- Hangs a soldering temperature controller on the outer side of a robot's column.
- Datum: front edge of the column, at its lower pair of threads; distances are to the rear / up.
- Column: flat side 95 mm wide, M4 threads at 9.5 and 84.5 mm to the rear, at heights 0 and 63.
- Controller: 2.4 kg, 112 mm wide, 160 mm deep, 200 mm high. Its flat side has M4 threads at -12 and 115 mm to the rear, at the same two heights, and must lie close to the column.
- The column ends 80 mm up. Above it the end of the robot's beam carries on the flat side, with screw heads up to 3 mm proud; the controller, which reaches 177 mm up, covers them.
- The controller must come off without opening its case.
- Indoor bench use; 300 a year.

The controller's threads lie outside the column's width, in front of it and behind it. A flat plate that overhangs the column on both sides can therefore join the two, with no folds.

The plate is screwed to the column first. These four M4 screws are countersunk, because the controller then lies flat over them. Their cones are 2.2 mm deep, so 4 mm steel leaves sound metal beneath. The same 4 mm hold the controller 1 mm clear of the screw heads on the beam's end, so the plate must not be made thinner.

The controller goes on next, with four screws put in from the column's side through the overhangs. They stay within reach, so it comes off without opening its case.

The load is small: 23.5 N at about 60 mm from the column is 1.4 N m, or 11 N on each upper screw over the 63 mm between the rows.

The plate measures 148 x 92 mm with 3 mm corners. It is laser-cut, drilled and sunk in a jig, and zinc-plated.

The part in build123d (millimetres):

```python
"""Controller hanger.

The brief's datum is at y = 145, z = 395; y runs to the rear, z up.
The controller lies on the face x = 0, the column on the face x = 4.
"""

from build123d import *

LEFT = (-1, 0, 0)
CUT = Mode.SUBTRACT
CLEARANCE = {3: 3.4, 4: 4.5, 5: 5.5, 6: 6.6, 8: 9}
SUNK_HEAD = 2.24  # ISO 10642: head diameter over thread diameter
COLUMN_SCREW_Y = (154.5, 229.5)
HANGER_T, HANGER_Y, HANGER_Z = 4, (124, 272), (380, 472)
HANGER_SCREW_Z, CONTROLLER_SCREW_Y = (395, 458), (133, 260)


def facing(at, out):
    return Plane(at, z_dir=out).location


def sideways(points, x):
    return [(x, y, z) for y, z in points]


def block(xs, ys, zs, mode=Mode.ADD, r=0, about=Axis.Z):
    with BuildPart(mode=Mode.PRIVATE) as bar:
        with Locations(tuple(sum(v) / 2 for v in (xs, ys, zs))):
            Box(*(abs(v[1] - v[0]) for v in (xs, ys, zs)))
        if r:
            fillet(bar.edges().filter_by(about), r)
    add(bar.part, mode=mode)


def drill(points, out, d, depth, lead_in=0):
    """Holes sunk into the face that looks toward out."""
    with Locations(*[facing(p, out) for p in points]):
        Cylinder(d / 2, depth, align=(Align.CENTER, Align.CENTER, Align.MAX), mode=CUT)
        if lead_in:
            Cone(d / 2, d / 2 + lead_in, lead_in, align=(Align.CENTER, Align.CENTER, Align.MAX), mode=CUT)


def countersink(points, out, m, depth):
    drill(points, out, CLEARANCE[m], depth, (SUNK_HEAD * m - CLEARANCE[m]) / 2)


HANGER_SCREWS = [(y, z) for y in COLUMN_SCREW_Y for z in HANGER_SCREW_Z]
CONTROLLER_SCREWS = [(y, z) for y in CONTROLLER_SCREW_Y for z in HANGER_SCREW_Z]

with BuildPart() as hanger:
    block((0, HANGER_T), HANGER_Y, HANGER_Z, r=3, about=Axis.X)
    countersink(sideways(HANGER_SCREWS, 0), LEFT, 4, HANGER_T)
    drill(sideways(CONTROLLER_SCREWS, 0), LEFT, CLEARANCE[4], HANGER_T)

result = hanger.part
```
